In a servo gearbox, one gear must turn on a fixed pin directly above the motor's pinion, and this part holds that pin's lower end. Take the motor axis and the floor of the deck's recess as datum. The recess is 15.6 x 7.4 mm with round ends, 0.5 mm deep, its length along y; the motor's two M1.6 screws pass down through it at y ±6. The pinion is 3.84 mm across and reaches z 2.2. It drives a 15.36 mm wheel centred at x 9, between z 0.9 and 1.9. The pin stands in a knurled brass insert, 3.5 mm across and 1.7 mm long, whose top must be at z 4.9. The gear above is hollow, 7.8 mm inside up to z 4.9, with its 14.8 mm toothed rim starting at z 2.6. The pin pushes sideways with about 16 N; 1,500 a year are needed.

Position matters more than strength here: 16 N is little, but the pin sets two gear meshes. I mill the bridge from 6061-T6, cutting the insert's seat and the locating outline from one zero. The foot fits its recess with 0.025 mm a side.

The foot is 1 mm thick, and the motor's own screws clamp it. Their 1.3 mm heads then end at z 2.3, under the toothed rim.

A 7.2 mm tower rises inside the hollow gear with 0.3 mm all round. It ends at z 4.7, so the brass insert stands 0.2 mm proud and the gear rubs on brass. A tunnel 4.2 mm wide and 2.5 mm high lets the pinion through. A round cut of 7.98 mm radius opens the tower's side for the driven wheel, with 0.3 mm to spare. Between tunnel and insert seat, 0.7 mm of metal remains.

The model, in CadQuery:

```python
"""Pin bridge. Carries the second pin over the motor pinion"""

import cadquery as cq

EDGE = 0.15
REGISTER_PLAY = 0.05  # the foot has half of this a side in its recess
SMALL_HOLE = 1.8


class Teeth:
    def __init__(self, module, count, shift):
        self.module = module
        self.count = count
        self.shift = shift

    @property
    def tip_d(self):
        return self.module * (self.count + 2 + 2 * self.shift)


SHIFT = 0.4
MESHES = [(0.3, 10, 50), (0.3, 12, 48), (0.4, 10, 35), (0.5, 10, 33)]  # module, teeth, teeth
STAGES = [(Teeth(m, small, SHIFT), Teeth(m, large, -SHIFT)) for m, small, large in MESHES]
FIRST_WHEEL = STAGES[0][1]
CENTRES = [pinion.module * (pinion.count + wheel.count) / 2 for pinion, wheel in STAGES]
OUTPUT_X = 10
CENTRE_X = OUTPUT_X - CENTRES[3]
MOTOR_X = CENTRE_X - CENTRES[0]
GEAR_ROOM = 0.3  # round tooth tips
FLOOR_Z = 22.8
INSERT_D = 3.5
INSERT_L = 1.7
INSERT_PROUD = 0.2
SECOND_PIN_Z = 25.5
BRIDGE_L, BRIDGE_W, BRIDGE_FOOT, BRIDGE_SINK, BRIDGE_TOWER_D, BRIDGE_TUNNEL_W, BRIDGE_TUNNEL_H = 15.6, 7.4, 1, 0.5, 7.2, 4.2, 2.5
BRIDGE_Z = FLOOR_Z - BRIDGE_SINK
BRIDGE_H = SECOND_PIN_Z + INSERT_L - INSERT_PROUD - BRIDGE_Z
MOTOR_HOLES = 12


def bridge_outline(play=0):
    return cq.Workplane("XY").slot2D(BRIDGE_L - 2 * play, BRIDGE_W - 2 * play, 90)


tower = cq.Workplane("XY").circle(BRIDGE_TOWER_D / 2).extrude(BRIDGE_H)

tunnel = cq.Workplane("XY").rect(BRIDGE_L, BRIDGE_TUNNEL_W).extrude(BRIDGE_TUNNEL_H)
wheel_room = (
    cq.Workplane("XY")
    .center(CENTRE_X - MOTOR_X, 0)
    .circle(FIRST_WHEEL.tip_d / 2 + GEAR_ROOM)
    .extrude(BRIDGE_TUNNEL_H)
)

bridge = (
    bridge_outline(REGISTER_PLAY / 2)
    .extrude(BRIDGE_FOOT)
    .faces("<Z")
    .edges()
    .chamfer(EDGE)
    .union(tower)
    .cut(tunnel.union(wheel_room))
    .faces(">Z")
    .workplane(origin=(0, 0, 0))
    .hole(INSERT_D, INSERT_L - INSERT_PROUD)
    .faces(">Z")
    .edges()
    .chamfer(EDGE)
    .faces(">Z")
    .workplane(origin=(0, 0, 0))
    .rarray(1, MOTOR_HOLES, 1, 2)
    .hole(SMALL_HOLE)
)

result = bridge
```
